- The smooth rim of a timing belt tensioner; it runs on the belt's back.
- Datum: pulley axis; belt's middle at z = 0, front positive.
- Outside diameter 60 mm, set by the belt drive. The belt is 20 mm wide and wanders 2 mm each way.
- Ball bearing: 55 mm outside, 13 mm wide, centred at z = 0, 1 mm corner radii. The bearing allows a shoulder bore of at most 50.4 mm.
- In front, a fixed head sweeps to 27 mm from the axis, from z = 9 forward.
- Behind, the arm's skirt reaches 27 mm from the axis, up to z = -9.
- Surge load 1,500 N; up to 6,000 rpm; dry, dusty, to 120 °C.
- Yearly need: 300,000.

A belt of 20 mm with 2 mm of wander needs 24 mm of flat rim. The pulley is 25.5 mm wide with 0.3 mm chamfers, which leaves 24.9 mm.

S355 tube is already close to the shape. The pulley is turned and parted off in one chucking, its seat is ground, and it is blackened. The seat is 54.975 mm, a press fit. A 1.5 mm cone leads the bearing in from the front until it meets a shoulder of 50 mm bore. Inside the bearing's corner radius, 1.5 mm of flat ring face rests there.

Both ends are bored to 56 mm to clear the neighbours. In front that leaves 1 mm round the head at its closest; the recess is 4.2 mm deep and ends 0.45 mm behind it. The rear recess is 4.75 mm deep and leaves 1 mm before the skirt. The rim over the recesses is still 2 mm thick.

The part in FreeCAD (millimetres):

```python
"""Pulley. Here z = 0 is its rear end, and the belt's middle lies at z = 12.75."""

import math

import FreeCAD as App
import Part
from FreeCAD import Vector

BEARING_D = 55
BEARING_W = 13
PULLEY_D, PULLEY_W, PULLEY_EDGE = 60, 25.5, 0.3
PULLEY_BORE = BEARING_D - 0.025  # press fit, ground to N6
LAND_D, LAND_W = 50, 1.5  # shoulder behind the outer ring; a 6006 wants 50.4 at most
MOUTH_D, MOUTH_DEPTH, MOUTH_LEAD = 56, 4.2, 1.5  # clears the fixed head and the arm's skirt, and leads the bearing in
OVERHANG = (PULLEY_W - BEARING_W) / 2
TOOL_R = 0.4  # inside corners that the lathe leaves


bore, mouth, land, relief = PULLEY_BORE / 2, MOUTH_D / 2, LAND_D / 2, OVERHANG - LAND_W
outline = Part.makePolygon([
    Vector(bore - TOOL_R, 0, OVERHANG),
    Vector(land, 0, OVERHANG),
    Vector(land, 0, relief),
    Vector(mouth, 0, relief),
    Vector(mouth, 0, 0),
    Vector(PULLEY_D / 2 - PULLEY_EDGE, 0, 0),
    Vector(PULLEY_D / 2, 0, PULLEY_EDGE),
    Vector(PULLEY_D / 2, 0, PULLEY_W - PULLEY_EDGE),
    Vector(PULLEY_D / 2 - PULLEY_EDGE, 0, PULLEY_W),
    Vector(mouth, 0, PULLEY_W),
    Vector(mouth, 0, PULLEY_W - MOUTH_DEPTH),
    Vector(bore, 0, PULLEY_W - MOUTH_DEPTH - MOUTH_LEAD),
    Vector(bore, 0, OVERHANG + TOOL_R),
])
sag = TOOL_R * (1 - math.sqrt(0.5))
corner = Part.Arc(
    Vector(bore, 0, OVERHANG + TOOL_R),
    Vector(bore - sag, 0, OVERHANG + sag),
    Vector(bore - TOOL_R, 0, OVERHANG),
).toShape()
profile = Part.Face(Part.Wire(outline.Edges + [corner]))
pulley = profile.revolve(Vector(0, 0, 0), Vector(0, 0, 1), 360)

result = pulley
Part.show(result)
```
